Between a large wheel and a small pinion we need an intermediate gear that only reverses the direction. It runs on a fixed steel axle, 2.96 mm thick, hanging from a plate. Between the plate's underside and the axle's 4.5 mm head there is 6.2 mm.

The wheel has 88 teeth, module 0.7, 20 degrees, profile shift +0.6, and is 1.5 mm thick; its axis is 37.53 mm away and it lies 3.7 to 5.2 mm below the plate. The small pinion has 7 leaves, is 6.75 mm across and reaches from 0.2 to 6.2 mm below the plate, at 9.02 mm centres. Tooth load is about 1 N. End play 0.1 to 0.3 mm, running play 0.03 to 0.06 mm. It turns about five times for each turn of the model by hand. 100 a year.

The centre distance to the wheel decides the number of teeth: 2 × 37.53 / 0.7 − 88 − 2 × 0.6 = 18. With 18 teeth at 20 degrees there is no undercutting, so the gear needs no profile shift of its own. It is 14 mm across.

I make it 6 mm long. That fills the axle but for 0.2 mm of end play, and meets the 7-leaf pinion over its whole length. The bore is then twice as long as its diameter, which keeps the gear upright on the axle.

The 3 mm bore gives 0.04 mm of play. Free-cutting brass C360 on a steel axle is ample for 1 N. Blank and bore are turned and reamed in one chucking, so that they run true to each other, and the teeth are then hobbed. There is no hub or boss, so the hob passes straight through.

CAD program (CadQuery, mm):

```python
"""Reversing pinion."""

from math import acos, cos, pi, radians, sin, tan
import cadquery as cq

MODULE, PRESSURE, BACKLASH = 0.7, 20, 0.04
REVERSER_TEETH = 18
REVERSER_D = MODULE * (REVERSER_TEETH + 2)
PINION_T = 6
AXLE_D = 3


def teeth(count, outside, shift=0):
    """Involute gear outline with a tooth on +x."""
    pitch_r = MODULE * count / 2
    base_r, root_r = pitch_r * cos(radians(PRESSURE)), pitch_r - MODULE * (1.25 - shift)
    thick = MODULE * (pi / 2 + 2 * shift * tan(radians(PRESSURE))) - BACKLASH

    def involute(r):
        angle = acos(min(1, base_r / r))
        return tan(angle) - angle

    def polar(r, angle):
        return r * cos(angle), r * sin(angle)

    def flank(r, side, middle):
        return polar(r, middle + side * (thick / 2 / pitch_r + involute(pitch_r) - involute(r)))

    start, tip = max(base_r, root_r), outside / 2
    half_r = (start + tip) / 2
    pitch = 2 * pi / count
    outline = cq.Workplane("XY").moveTo(*flank(root_r, -1, 0))
    for n in range(count):
        a = n * pitch
        if root_r < start:
            outline = outline.lineTo(*flank(start, -1, a))
        outline = (
            outline.threePointArc(flank(half_r, -1, a), flank(tip, -1, a))
            .threePointArc(polar(tip, a), flank(tip, 1, a))
            .threePointArc(flank(half_r, 1, a), flank(start, 1, a))
        )
        if root_r < start:
            outline = outline.lineTo(*flank(root_r, 1, a))
        outline = outline.threePointArc(polar(root_r, a + pitch / 2), flank(root_r, -1, a + pitch))
    return outline.close()


pinion = (
    teeth(REVERSER_TEETH, REVERSER_D)
    .extrude(PINION_T)
    .faces(">Z")
    .workplane(origin=(0, 0, 0))
    .hole(AXLE_D)
)

result = pinion
```
